Where a round 14 mm cord enters a hoist's hand control it is bent all day long, and water runs down it. Design a piece that seals the entry and keeps the cord from kinking.

Heights are from the case's flat top, in which the cord has a 16 mm hole. A screwed cap holds your piece down: its ceiling is 17 above the case, with a hole there of 25.4 that narrows to 25.1 at the cap's top, 26 up. Under the ceiling, the cap's screw towers leave a radius of 15 round the cord. Above the cap there is free space.

The cord is threaded through by hand. A steel wire inside it takes the pull, so your piece carries none. Expect oil mist, splashes and shop air, for years.

Bending, oil and years of air point to chloroprene rubber, pressed in a split mould round a mandrel.

- **Foot.** It is 29 across, inside the towers' 30, and 19 high where the cap leaves 17. The 2 mm of squeeze seal it on the case round the cord's hole.
- **Sleeve.** It is 25 across, so it passes the cap's hole, and stands 104 above the cap. Over most of that length it tapers to 19. It is thus stiffest at the case and yields toward its end, which spreads the cord's bend.
- **Bore.** It tapers from 15.6 at the foot to 13.2 at the top. The cord enters easily from below, and the last 44 mm or so grip it, which keeps water from running down inside. The taper also lets the mandrel out.

The part in build123d (millimetres):

```python
"""Pendant boot. Z points up and counts from the cap's top, 26 above the case; the foot is drawn unsqueezed, so it starts 2 below the case's top."""

from build123d import *

PENDANT_CORD_D = 14
PENDANT_TOP = -26
PENDANT_WALL = 3
NECK_H = 6
BOOT_D, BOOT_H, BOOT_FOOT_D, BOOT_SQUEEZE, BOOT_BORE = 25, 104, 29, 2, PENDANT_CORD_D - 0.8
ADD = Mode.ADD


def polygon(points, r=0):
    """Corners (x, y) with the radius r, or (x, y, radius)."""
    with BuildSketch() as sketch:
        Polygon(*[p[:2] for p in points], align=None)
        for x, y, radius in ((*p, r)[:3] for p in points):
            if radius:
                fillet(sketch.vertices().sort_by_distance((x, y))[0], radius)
    return sketch.sketch


def turned(points, mode=ADD, spots=((0, 0),), on=Plane.XY):
    """Revolves a profile of (radius, z) about Z, or about each of some places."""
    body = revolve(Plane.XZ * polygon(points), Axis.Z, mode=Mode.PRIVATE)
    add([body.moved(on.location * Pos(spot)) for spot in spots], mode=mode)


BOOT_FOOT = PENDANT_TOP - BOOT_SQUEEZE

r, foot, bore, shoulder = BOOT_D / 2, BOOT_FOOT_D / 2, BOOT_BORE / 2, -NECK_H - PENDANT_WALL
with BuildPart() as part:
    turned([(bore + 1.2, BOOT_FOOT), (foot, BOOT_FOOT), (foot, shoulder), (r, shoulder), (r, 10), (r - 3, BOOT_H, 2), (bore, BOOT_H)])

result = part.part
```
